A UAV's long flap needs a hinge at mid-span, or it bows under air load. One wing rib, centred 1,478 mm from the aircraft's centre, has to provide it as well as hold the wing's section.

All from the hinge axis (x forward, z up):

- Hinge rod: 6 mm, through the origin. The flap turns 0 to 30° about it; its nose has a radius of 37 mm and is notched for the hinge.
- A closing web at x = 53 to 55 has an opening 6.4 mm wide and 28.4 mm high, centred on z = 0.
- Main spar: 8 mm plate at x = 250.3, about 6 mm short of each skin's inner face. The rib slides on from the tip.
- Skins' inner faces: z = 48 and −37 at x = 55; 71 and −40 at x = 250.
- Foam lines the skins in the bays and stays joined in the leading edge.
- Cable bush: 20 mm hole at x = 205, z = 8.
- Hinge load: 200 N up or down.
- 24 a year.

I make hinge and rib one plate, so the hinge's position comes from a single cut profile and needs no bracket to be aligned. It is 6 mm aluminium 6061, laser-cut, which also gives the rod a 6 mm long bearing.

A lug runs back through the web's opening. It is 28 mm high at the web and narrows to a round end of 11 mm radius with a 6.1 mm hole. The hinge load bends it with 200 N × 55 mm = 11 Nm. Over 6 × 28² / 6 = 784 mm³ that is 14 MPa, so strength is ample and the opening sets the lug's height.

The rest serves the wing: a closed slot for the spar, a round hole behind it, a window with a 13 mm rim ahead, and a nose that stops 14 mm short of the skin so that the foam stays joined.

The part in OpenSCAD (millimetres):

```openscad
// Fourth rib.

$fn = 96;

UPPER = 1;
LOWER = -1;
SIDES = [1, -1];
BOND = 0.1;
SLIP = 0.2;  // play of a tube or spar in a cut hole
ROOT = [230, 498, 800, 0.18];  // y, leading edge, chord, thickness
TIP = [3200, 371, 472, 0.16];
CAMBER = 0.04;
CAMBER_AT = 0.4;
WING_WALL = 2;
SKIN_END = 18;
MAIN_SPAR_X = 250.3;
MAIN_SPAR_T = 8;
REAR_SPAR_X = 54;
SPAR_MARGIN = 8;
WEB_T = 2;
CABLE_X = 205;
CABLE_Z = 8;
CABLE_HOLE = 20;
RIB_RIM = 13;  // metal round a window in a rib
RIB_HOLE_X = 112;  // its round hole
CORE_LINK = 14;
HINGE_D = 6;
LUG_R = 11;
FLAP_LUG_H = 28;

y = 1475;  // inboard face
t = 6;  // thickness
inset = WING_WALL + BOND;
end = REAR_SPAR_X + WEB_T / 2 + BOND;
steps = 100;  // facets along each face of the rib
eps = 0.01;

function naca_half(u, thickness) =
    5 * thickness * (0.2969 * sqrt(u) - 0.126 * u - 0.3516 * pow(u, 2) + 0.2843 * pow(u, 3) - 0.1015 * pow(u, 4));

function camber(u) =
    CAMBER * (1 - pow((u - CAMBER_AT) / (u < CAMBER_AT ? CAMBER_AT : 1 - CAMBER_AT), 2));

// v is the root of the fraction of the chord, negative on the lower face.
function chord_point(section, v) =
    let (nose = section[1], chord = section[2], u = v * v,
         mean = camber(u) - camber(nose / chord) * u * chord / nose)
    [nose - chord * u, chord * (mean + sign(v) * naca_half(u, section[3]))];

function foil_point(section, v, grow) =
    let (d = chord_point(section, v + 1e-5) - chord_point(section, v - 1e-5))
    chord_point(section, v) + grow * [d[1], -d[0]] / norm(d);

// Where a face, followed back from the leading edge, reaches x = end.
function solve(section, face, grow, end, low = 0.05, high = 1, turns = 26) =
    let (middle = (low + high) / 2)
    turns == 0 ? middle
    : foil_point(section, face * middle, grow)[0] < end
        ? solve(section, face, grow, end, low, middle, turns - 1)
        : solve(section, face, grow, end, middle, high, turns - 1);

// One face from the leading edge back to x = end.
function foil(section, face, grow, end, steps) =
    let (last = solve(section, face, grow, end))
    [for (k = [0:steps]) foil_point(section, face * last * k / steps, grow)];

function along_wing(y, root, tip) = root + (tip - root) * ((y - ROOT[0]) / (TIP[0] - ROOT[0]));

function wing_face(y, face, grow = 0, end = SKIN_END, steps = 20) =
    along_wing(y, foil(ROOT, face, grow, end, steps), foil(TIP, face, grow, end, steps));

function wing_z(x, y, face) = lookup(x, wing_face(y, face));

// Bottom and top of a spar at y; the ribs bridge it.
function spar_edges(x, t, y) =
    [for (face = [LOWER, UPPER])
        round(10 * face * (min([for (a = SIDES) face * wing_z(x + a * t / 2, y, face)]) - SPAR_MARGIN)) / 10];

// A rib that stands in the core ends short of the leading edge.
rib_nose = round(along_wing(y + t, ROOT[1], TIP[1]) - WING_WALL - CORE_LINK);

module blank() {
    upper = wing_face(y + t, UPPER, -inset, end, steps);
    lower = wing_face(y + t, LOWER, -inset, end, steps);
    difference() {
        polygon(concat([for (k = [steps:-1:0]) upper[k]], [for (k = [1:steps]) lower[k]]));
        translate([rib_nose, -100]) square([50, 200]);
    }
}

module lug() {
    root = FLAP_LUG_H / 2;
    circle(LUG_R);
    polygon([[0, -LUG_R], [end + 1, -root], [end + 1, root], [0, LUG_R]]);
}

module spar_slot() {
    edges = spar_edges(MAIN_SPAR_X, MAIN_SPAR_T, y);
    translate([MAIN_SPAR_X, (edges[0] + edges[1]) / 2])
        square([MAIN_SPAR_T + 0.3, edges[1] - edges[0] + SLIP], center = true);
}

module round_hole() {
    edges = spar_edges(RIB_HOLE_X, 40, y);
    translate([RIB_HOLE_X, round((edges[0] + edges[1]) / 2)])
        circle(d = min(round(0.75 * (edges[1] - edges[0])), 64));
}

function rim_point(x, face) = [x, round(wing_z(x, y, face) - face * (inset + RIB_RIM))];

module rib_window() {
    rear = round(MAIN_SPAR_X) + 2 * RIB_RIM;
    front = rib_nose - 2 * RIB_RIM;
    offset(r = 6) offset(delta = -6)
        polygon([
            rim_point(rear, LOWER),
            rim_point(front, LOWER),
            rim_point(front, UPPER),
            rim_point((rear + front) / 2, UPPER),
            rim_point(rear, UPPER)
        ]);
}

rotate([90, 0, 0])
    linear_extrude(height = t, center = true)
        difference() {
            union() {
                blank();
                lug();
            }
            spar_slot();
            translate([CABLE_X, CABLE_Z]) circle(d = CABLE_HOLE);
            round_hole();
            rib_window();
            circle(d = HINGE_D + 0.1);
        }
```
